Design the fixed base of a drone's outrunner motor, 1,200 a year. Heights are from the housing face on which it stands.

The housing has a central recess, 30.1 mm across and 2.3 mm deep, and four holes for M4 screws from below on a 42 mm circle. A 23 x 10 mm cable slot lies across a radius, 26 mm from the axis and midway between two of the holes.

The stator has a 32 mm bore and is bonded on between 8 and 24 mm; its windings hang down to 5.8 mm. Two 6901 bearings (12 x 24 x 6) sit at 2 to 8 and 20 to 26 mm. The magnet ring, 88.6 mm across, turns from 7.5 mm upward, and the bell's underside is at 27 mm.

The propeller pulls up with 140 N, through a clip under the lower bearing. Peak torque is 5.5 N m. The windings need air.

Everything here is concentric, so the base is turned from 6061-T6, and the holes and slots are milled. The bearing seats are kept free of anodising.

A disc 86 mm across and 5 mm thick leaves 0.8 mm under the windings. A 30 mm pilot centres it in the housing, and the four screws thread into the disc. From it rises a post with a shoulder at 8 mm for the stator. At 5.5 N m the bond there bears only 2 x 5,500 / (π x 32² x 16) = 0.2 MPa.

Both bearing seats are 24 K7. Between them the bore narrows to 21 mm. The lower bearing bears up against that step, so the propeller's 140 N goes into solid metal and not into a press fit. The post keeps 4 mm of wall round the bearings.

Eighteen slots, 7 mm wide and open at the rim, let air in under the windings. The cable slot matches the housing's.

CAD program (build123d, mm):

```python
"""Motor base. Carries the stator, and two 6901 bearings in 24 K7 seats. The housing face is at z = 40."""

from math import cos, radians, sin
from build123d import *

LEAD_IN = 0.5
CASE_TOP = 40
PHASE_X = -26
PHASE_L = 23
PHASE_W = 10
BASE_D = 86
BASE_T = 5
VENTS = 18
VENT_W = 7
VENT_R = 37
PILOT_D, PILOT_H, MOTOR_PCD = 30, 2, 42
STATOR_BORE = 32
STATOR_Z = 48
POST_TOP = 66
RACE_D = 24
RACE_W = 6
RACE_Z, RACE_SEAT = (42, POST_TOP - RACE_W), RACE_D - 0.01


def level(z):
    return Plane.XY.offset(z)


def ring_of(pcd, count=4, start=45):
    return [(pcd / 2 * cos(radians(start + k * 360 / count)), pcd / 2 * sin(radians(start + k * 360 / count))) for k in range(count)]


def turned(outline):
    """A body of revolution about z from (radius, z) corners."""
    with BuildPart() as body:
        with BuildSketch(Plane.XZ):
            Polygon(*outline, align=None)
        revolve(axis=Axis.Z)
    return body.part


BASE_OUTLINE = [(PILOT_D / 2 - 0.3, CASE_TOP - PILOT_H), (PILOT_D / 2, CASE_TOP - PILOT_H + 0.3), (PILOT_D / 2, CASE_TOP), (BASE_D / 2 - 1.5, CASE_TOP), (BASE_D / 2, CASE_TOP + 1.5),
                (BASE_D / 2, CASE_TOP + BASE_T), (STATOR_BORE / 2 + 2, CASE_TOP + BASE_T), (STATOR_BORE / 2 + 2, STATOR_Z), (STATOR_BORE / 2 - 0.02, STATOR_Z),
                (STATOR_BORE / 2 - 0.02, POST_TOP - LEAD_IN), (STATOR_BORE / 2 - 0.02 - LEAD_IN, POST_TOP)]
BASE_BORE = [(RACE_D / 2 + 0.3, POST_TOP), (RACE_SEAT / 2, POST_TOP - 0.3), (RACE_SEAT / 2, RACE_Z[1]), (10.5, RACE_Z[1]),
             (10.5, RACE_Z[0] + RACE_W), (RACE_SEAT / 2, RACE_Z[0] + RACE_W), (RACE_SEAT / 2, CASE_TOP - PILOT_H + 0.3), (RACE_D / 2 + 0.3, CASE_TOP - PILOT_H)]

with BuildPart() as base:
    add(turned(BASE_OUTLINE + BASE_BORE))
    with BuildSketch(level(CASE_TOP)):
        with PolarLocations(VENT_R + 6, VENTS, start_angle=180 / VENTS):
            SlotOverall(12 + VENT_W, VENT_W)
        with Locations(*ring_of(MOTOR_PCD)):
            Circle(2)
        with Locations((PHASE_X, 0)):
            SlotOverall(PHASE_L, PHASE_W, rotation=90)
    extrude(amount=BASE_T, mode=Mode.SUBTRACT)

result = base.part
```
